Two ribs notch the wing's main spar just where it is loaded most. Please design a reinforcement for that stretch.

Measure along the spar, outward from the joiner rib; z is up from the wing's parting plane. The spar is 6 mm thick. The joiner rib, 4 mm thick, crosses at 0 and fills the spar's height above z = 14.7. The boom rib, 14 mm wide there, crosses at +63 and fills it above z = 14.3. Both cross 27.3° off square. Power and servo leads, 20 mm wide side by side, pass through at +36, z = 5.

The skins' inner faces lie at z +29/−17 at −72 mm and +26/−16 at +164 mm. The next ribs stand at −160 and +198. Behind the spar, a tube socket leaves only 5 mm; the front is free.

Bending peaks at 53 N·m at the joiner rib. 120 a year, for left and right wings.

The notches take 30% of the spar's height, and 0.7² leaves only 49% of its bending section. A second layer of the same 6 mm thickness makes up most of that. It goes on the front face, because the socket blocks the back.

Laser-cut birch plywood suits a flat piece, and its crossed plies resist splitting at the notches. Turned over, the same piece fits the other wing.

It is 236 mm long, from 72 mm inside the joiner rib to 164 mm outside it, so both notches lie well within the glued length. An abrupt end would load the glue and the spar at one line. Each end therefore tapers from full height to a point at mid-height, over 42 mm, so that the layer's stiffness fades out. A fork cut 30 mm high into each end would still be abrupt. It takes wood from mid-height, where it adds little: the prongs keep 1 − (30/46)³ = 72% of the layer's bending stiffness at the inner end and 1 − (30/42)³ = 64% at the outer.

The notches are 7.8 and 19 mm wide to pass the slanting ribs. The leads get a 26 x 13 mm slot near mid-height, where bending stress is low.

The part in CadQuery (millimetres):

```python
"""Spar doubler. Bonded to the spar where joiner and boom load it; its ends taper to a point"""

import math
import cadquery as cq

UP, DOWN = 1, -1
BOND = 0.15  # glue line under the skins
RIM = 0.08  # half the glue line between an upper and a lower skin
ROOT, TIP = 270, 1361
ROOT_GAP = 0.2
ROOT_LEAD, ROOT_TRAIL = 279, 748
LEAD_SWEEP, TRAIL_SWEEP = 29, 19.3
THICKNESS, REFLEX, REFLEX_AT = 0.10, 0.115, 0.84  # reflexed section of 10 %
ROOT_PLY, SPAR_PLY = 4, 6
PLAY = 0.1
JOINER_Z = 5
SPAR_ROOT, SPAR_TIP = 418, 982
SPAR_NOTCH = 0.3  # share of the spar's height that a rib takes, where the spar is doubled
DOUBLER_X, DOUBLER_TAPER = (350, 560), 42
SPAR_CABLE_X = 443
JOINER_RIB_X = 414
BOOM_X = 470
BOOM_RIB_LAP = (14, 66)


def tan(degrees):
    return math.tan(math.radians(degrees))


def lead(x):
    return ROOT_LEAD + (x - ROOT) * tan(LEAD_SWEEP)


def trail(x):
    return ROOT_TRAIL + (x - ROOT) * tan(TRAIL_SWEEP)


def naca(s):
    """Half the thickness of a NACA four-digit section of unit thickness, at the share s of its chord."""
    return 5 * (0.2969 * s**0.5 - 0.126 * s - 0.3516 * s**2 + 0.2843 * s**3 - 0.1036 * s**4)


def height(x, y, side):
    """How far the inner face of the skin lies above (UP) or below (DOWN) the parting plane."""
    chord = trail(x) - lead(x)
    s = (y - lead(x)) / chord
    return chord * (THICKNESS * naca(s) + side * REFLEX * s * (1 - s) * (REFLEX_AT - s) + 0.004 * s * math.sqrt(1 - s))


def spaced(a, b, count):
    return [a + (b - a) * k / (count - 1) for k in range(count)]


def skin_normal(x, y, side):
    """The outward normal of the skin at x, y."""
    h = lambda dx, dy: height(x + dx, y + dy, side)
    return cq.Vector(h(-0.5, 0) - h(0.5, 0), h(0, -0.5) - h(0, 0.5), side).normalized()


def spar_y(x):
    return SPAR_ROOT + (SPAR_TIP - SPAR_ROOT) * (x - ROOT) / (TIP - ROOT)


SPAR_SWEEP = math.degrees(math.atan2(SPAR_TIP - SPAR_ROOT, TIP - ROOT))


class Web:
    """An upright plate from a to b in plan. Flat, its x runs from a and its y is the aircraft's z."""

    def __init__(self, a, b, thick, bond=BOND):
        self.a, self.thick, self.bond = cq.Vector(*a, 0), thick, bond
        run = cq.Vector(*b, 0) - self.a
        self.length, self.way = run.Length, run.normalized()

    def spot(self, u):
        return self.a + self.way * u

    def along(self, x):
        return (x - self.a.x) / self.way.x

    def edge(self, u, side):
        across = cq.Vector(-self.way.y, self.way.x, 0) * (self.thick / 2)
        faces = [self.spot(u) + across, self.spot(u) - across]
        return side * min(RIM + height(p.x, p.y, side) - self.bond / abs(skin_normal(p.x, p.y, side).z) for p in faces)

    def middle(self, u):
        return round((self.edge(u, UP) + self.edge(u, DOWN)) / 2, 1)

    def outline(self):
        places = [self.length * (1 - math.cos(a)) / 2 for a in spaced(0, math.pi, 31)]
        upper = [(u, self.edge(u, UP)) for u in places]
        lower = [(u, self.edge(u, DOWN)) for u in reversed(places)]
        return (
            cq.Workplane("XY")
            .moveTo(*upper[0])
            .spline(upper[1:], includeCurrent=True)
            .lineTo(*lower[0])
            .spline(lower[1:], includeCurrent=True)
            .close()
        )


MAIN_SPAR = Web(*[(x, spar_y(x)) for x in (ROOT + ROOT_GAP + ROOT_PLY + 1.5, TIP - ROOT_PLY - 1.5)], SPAR_PLY)
DOUBLER_AHEAD = (SPAR_PLY + PLAY / 2) / math.cos(math.radians(SPAR_SWEEP))
DOUBLER = Web(*[(x, spar_y(x) - DOUBLER_AHEAD) for x in DOUBLER_X], SPAR_PLY)


def lap_z(x):
    """Where the notch in the main spar meets the slot in the rib that crosses it."""
    u = MAIN_SPAR.along(x)
    return round(MAIN_SPAR.edge(u, UP) - SPAR_NOTCH * (MAIN_SPAR.edge(u, UP) - MAIN_SPAR.edge(u, DOWN)), 1)


def lap_width(thick, other, skew):
    return other / math.cos(math.radians(skew)) + thick * tan(skew) + 2 * PLAY


web = DOUBLER
doubler = web.outline().extrude(web.thick / 2, both=True)

# the notches for the ribs that cross it, and the slot for the cables
for x, thick in ((JOINER_RIB_X, ROOT_PLY), (BOOM_X, BOOM_RIB_LAP[0])):
    notch = (
        cq.Workplane("XY")
        .moveTo(web.along(x), lap_z(x) + 30 / 2)
        .rect(lap_width(SPAR_PLY, thick, SPAR_SWEEP), 30)
        .extrude(web.thick, both=True)
    )
    doubler = doubler.cut(notch)

cable_u = (cq.Vector(SPAR_CABLE_X, spar_y(SPAR_CABLE_X), 0) - web.a).dot(web.way)
doubler = doubler.cut(
    cq.Workplane("XY").moveTo(cable_u, JOINER_Z).slot2D(26, 13).extrude(web.thick, both=True)
)

for end, full in ((0, DOUBLER_TAPER), (web.length, web.length - DOUBLER_TAPER)):
    tip = web.middle(end)
    for side in (UP, DOWN):
        beyond = 2 * web.edge(full, side) - tip  # the cut runs on past the edge, which it meets at full height
        taper = (
            cq.Workplane("XY")
            .polyline([(end, tip), (end + 2 * DOUBLER_TAPER, beyond), (end - 2 * DOUBLER_TAPER, beyond)])
            .close()
            .extrude(web.thick, both=True)
        )
        doubler = doubler.cut(taper)

result = doubler
```
